When the gripper lets go, light board can stick to the suction cups. Two air cylinders push it off, and this is the part on the end of each rod that touches the board.

Measure down from the shoulder of the retracted rod. Below the shoulder the rod has a male M10 x 1.25 thread, 22 mm long. A fixed guard sleeve with a 58 mm bore surrounds it and ends at 75.5 mm. The cups' lips are at 93.5 mm, and the retracted part must stay above them. The stroke is 80 mm, with up to 480 N. It must not mark printed board, and it must find its way back into the sleeve every time. 24 a year.

Printed board rules out a bare metal face, so the pad is acetal, which is smooth, tough and easy to turn from rod.

It is 76 mm long. Retracted, it ends level with the sleeve's mouth and 17.5 mm above the cups' lips; extended, it reaches 62 mm past them. At 54 mm diameter it has 2 mm of play all round in the sleeve.

The lower edge is bevelled, 6 mm each way, so no sharp rim presses into the board. The flat that remains is 42 mm across and spreads 480 N to 0.35 MPa. At full stroke the pad's top is 4.5 mm outside the sleeve, so that edge has a 3 mm chamfer to lead it back in.

The M10 x 1.25 thread is 25 deep for the rod's 22, so the pad seats against the shoulder.

The part in build123d (millimetres):

```python
"""Stripper pad. z runs up from the face that presses on the board; the rod's shoulder seats on the top, at z = 76."""

from build123d import *

PX = (1, 0, 0)
PY = (0, 1, 0)
PZ = (0, 0, 1)
HANGING = (Align.CENTER, Align.CENTER, Align.MAX)
PAD_D = 54
PAD_L = 76
ROD_PITCH = 1.25
PAD_THREAD = 25


def at(origin=(0, 0, 0), z=PZ, x=None):
    """A place by its origin and the ways of its z and x axes."""
    return Plane(tuple(origin), x_dir=x or (PY if abs(tuple(z)[0]) > 0.99 else PX), z_dir=z).location


def drill(d, depth, points, face=PZ):
    with Locations(*[at(p, face) for p in points]):
        Cylinder(d / 2, depth, align=HANGING, mode=Mode.SUBTRACT)


def turned(profile, mode=Mode.ADD):
    """A body of revolution about z, from (diameter, z) corners."""
    with BuildSketch(Plane.XZ) as half:
        Polygon(*[(d / 2, z) for d, z in profile], align=None)
    revolve(half.sketch, Axis.Z, mode=mode)


PAD_OUTSIDE = [(PAD_D - 12, 0), (PAD_D, 6), (PAD_D, PAD_L - 3), (PAD_D - 6, PAD_L)]

with BuildPart() as p:
    turned([(0, 0), *PAD_OUTSIDE, (0, PAD_L)])
    drill(10, PAD_THREAD, [(0, 0, PAD_L)])
    drill(8.8, PAD_THREAD + 3 * ROD_PITCH, [(0, 0, PAD_L)])

result = p.part
```
